Floor of the drawer that carries stage, elevator and contact lift inside a plate imager's dark box.
- Datum: top face, middle of front edge; x right, y rearward, in mm.
- Slides on 6 mm ledges in acetal grooves, 6.3 high, 224.6 apart, 1.5 above the box.
- Shut, it meets a front wall with two pins, 3 diameter, 14 long, at x ±80, 3 below datum.
- End panel at y 518, 8 thick, with holes for M3 screws at x ±30 and ±90, 3 below datum.
- Feet with M3 threads: motors (19, 33; 473), (-40; 300.4, 314.4); screw support (20, 32; 200); elevator (-28, 6, 40; 167.5); contact lift (-29, -15; 278); solenoid (-19.5, -4.5; 213).
- M3 screws or studs from above: rail (60; 207 to 467, every 20); board (-77, -3; 339, 459); plug (-96; 483, 491); sensors (-24; 153), (-51; 266); stop (-106; 117.3).
- A 100 N press on the elevator acts 67.5 in front of its 82 x 8 foot.
- 200 a year.

Everything on the drawer has to keep its place relative to everything else, so one flat plate carries it all. It is 6 mm 6061, milled, 224 mm wide and 518 mm long. That leaves 0.3 mm at each side and above it in the grooves.

Only 1.5 mm is free underneath. The screws into the feet therefore come from below with countersunk heads. Rail, board, plug bracket, sensors and stop screw use threads cut through the plate. Four more in the rear edge hold the end panel.

The front corners are cut back 4 mm to find the grooves. The pin holes are 3.2 mm, with mouths widened to 4.6 mm.

A 100 N press at mid-span gives 100 x 212 / 4 = 5,300 N mm. If a 100 mm strip shares it, that is 5,300 / 600 = 9 MPa. The tipping moment at the elevator's foot adds about 100 x 67.5 / (82 x 6² / 6) = 14 MPa. 6061-T6 yields at about 275 MPa.

The model, in CadQuery:

```python
"""Drawer floor. The brief's datum is at (0, -244, 19) here; the axes run the same way."""

import math
import cadquery as cq

SIDES = (-1, 1)
PITCH = {3: 0.5}
CLEARANCE = {3: 3.4}


def corners(x, y):
    return [(i * x / 2, j * y / 2) for i in SIDES for j in SIDES]


def on(place, points):
    return [(place[0] + x, place[1] + y) for x, y in points]


NEST_Y = -144
RAIL_PITCH = 20
SMALL_COIL = (30, 16, 14, 8, 5.5, 15)


def rail_screws(length):
    count = (length - 10) // RAIL_PITCH + 1
    return [(0, (k - (count - 1) / 2) * RAIL_PITCH) for k in range(count)]


def coil_screws(coil):
    return [(-coil[0] / 2 + s * coil[5] / 2, 0) for s in SIDES]


SLAB = 6
BOX_X = 128
BOX_FRONT = -250
BOX_REAR = 272
RUNNER_Y = 14
RUNNER_RELIEF = 484
BED = 19
DRAWER_X = 112
DRAWER_REAR = BOX_REAR + 2
DRAWER_PINS = [(s * 80, 0) for s in SIDES]  # they enter 8 before the plug does
DRAWER_TRAVEL = 380  # to the stop screw, which is taken out to free the drawer
DRAWER_STOP = [(-106, RUNNER_Y + RUNNER_RELIEF / 2 - 2.75 - DRAWER_TRAVEL)]
PANEL_SCREWS = [(x, 0) for x in (-90, -30, 30, 90)]
LINK_OFFSET = 32
LINK = (LINK_OFFSET - BOX_X, 228)
LINK_SCREWS = [(0, y) for y in (11, 19)]
DRAWER_BOARD_AT = (-40, 155)
LENS_Y = 46
BRACKET_T = 8
Y_TRAVEL, Y_RAIL_LENGTH, Y_SCREW_X, Y_RAIL_X, SADDLE_Y, SADDLE_LENGTH = 238, 280, 26, 60, -26, 26
Y_RAIL = (Y_RAIL_X, SADDLE_Y + Y_TRAVEL / 2)
Y_MOTOR = (Y_SCREW_X, SADDLE_Y + SADDLE_LENGTH / 2 + Y_TRAVEL + BRACKET_T)
Y_MOTOR_SCREWS = [(s * 7, -BRACKET_T / 2) for s in SIDES]
STEADY, STEADY_SCREWS = (Y_SCREW_X, SADDLE_Y - SADDLE_LENGTH / 2 - 5), [(s * 6, 0) for s in SIDES]
LOCK_COIL = (3, SADDLE_Y - 5)  # for shipping, its pin holds the stage along y
CRANK_X = -11
ELEVATOR = (0, NEST_Y + 71.5)  # the back of the elevator's foot
CRANK = (CRANK_X, -13.5)
ELEVATOR_SCREWS = [(x, -BRACKET_T / 2) for x in (-28, 6, 40)]
WORM_D = 14
WORM_STARTS = 4
WHEEL_TEETH = 20
HEAD_X = 22
HELIX = math.degrees(math.asin(WORM_STARTS / WORM_D))
WHEEL_D = WHEEL_TEETH / math.cos(math.radians(HELIX))
CONTACT = (-HEAD_X, LENS_Y)
CONTACT_MOTOR = (-HEAD_X - 22, LENS_Y + (WORM_D + WHEEL_D) / 2)
CONTACT_MOTOR_SCREWS = [(BRACKET_T / 2, s * 7) for s in SIDES]
BASE_SCREWS = [(s * 7, -12) for s in SIDES]
LIFT_FLAG = (-16, -24)  # a steel pin, whose tip trips the home sensor 1.5 before the arm lands
HOME_SENSORS = on(ELEVATOR, [(CRANK[0], CRANK[1] - 5)]) + on(CONTACT, [LIFT_FLAG])
HOME_SCREWS = on((-13, 0), HOME_SENSORS)
DRAWER_POSTS = corners(74, 120)

sunk = (
    on(Y_MOTOR, Y_MOTOR_SCREWS)
    + on(CONTACT_MOTOR, CONTACT_MOTOR_SCREWS)
    + on(STEADY, STEADY_SCREWS)
    + on(ELEVATOR, ELEVATOR_SCREWS)
    + on(CONTACT, BASE_SCREWS)
    + on(LOCK_COIL, coil_screws(SMALL_COIL))
)
threads = (
    on(Y_RAIL, rail_screws(Y_RAIL_LENGTH))
    + on(DRAWER_BOARD_AT, DRAWER_POSTS)
    + on(LINK, LINK_SCREWS)
    + HOME_SCREWS
    + DRAWER_STOP
)

floor = (
    cq.Workplane("XY", origin=(0, BOX_FRONT + SLAB, BED - SLAB))
    .box(2 * DRAWER_X, DRAWER_REAR - BOX_FRONT - SLAB, SLAB, centered=(True, False, False))
    .edges("|Z and <Y")
    .chamfer(4)
)

# Clearance holes from below, countersunk for ISO 10642; y runs to the front on this face
floor = (
    floor.faces("<Z")
    .workplane(origin=(0, 0, 0))
    .pushPoints([(x, -y) for x, y in sunk])
    .cskHole(CLEARANCE[3], 2 * 1.15 * 3, 90)
)

floor = floor.faces(">Z").workplane(origin=(0, 0, 0)).pushPoints(threads).hole(3)

# Threads for the panel, with the tap drill's run-out
rear = cq.Workplane(cq.Plane(origin=(0, DRAWER_REAR, BED - SLAB / 2), xDir=(1, 0, 0), normal=(0, 1, 0)))
floor = floor.copyWorkplane(rear).pushPoints(PANEL_SCREWS).hole(3, 9)
floor = floor.copyWorkplane(rear).pushPoints(PANEL_SCREWS).hole(3 - PITCH[3], 9 + 2 * PITCH[3])

# Countersunk holes for the drawer pins
front = cq.Workplane("XZ", origin=(0, BOX_FRONT + SLAB, BED - SLAB / 2))
floor = floor.copyWorkplane(front).pushPoints(DRAWER_PINS).cskHole(3.2, 2 * 2.3, 90, depth=21 - SLAB)

result = floor
```
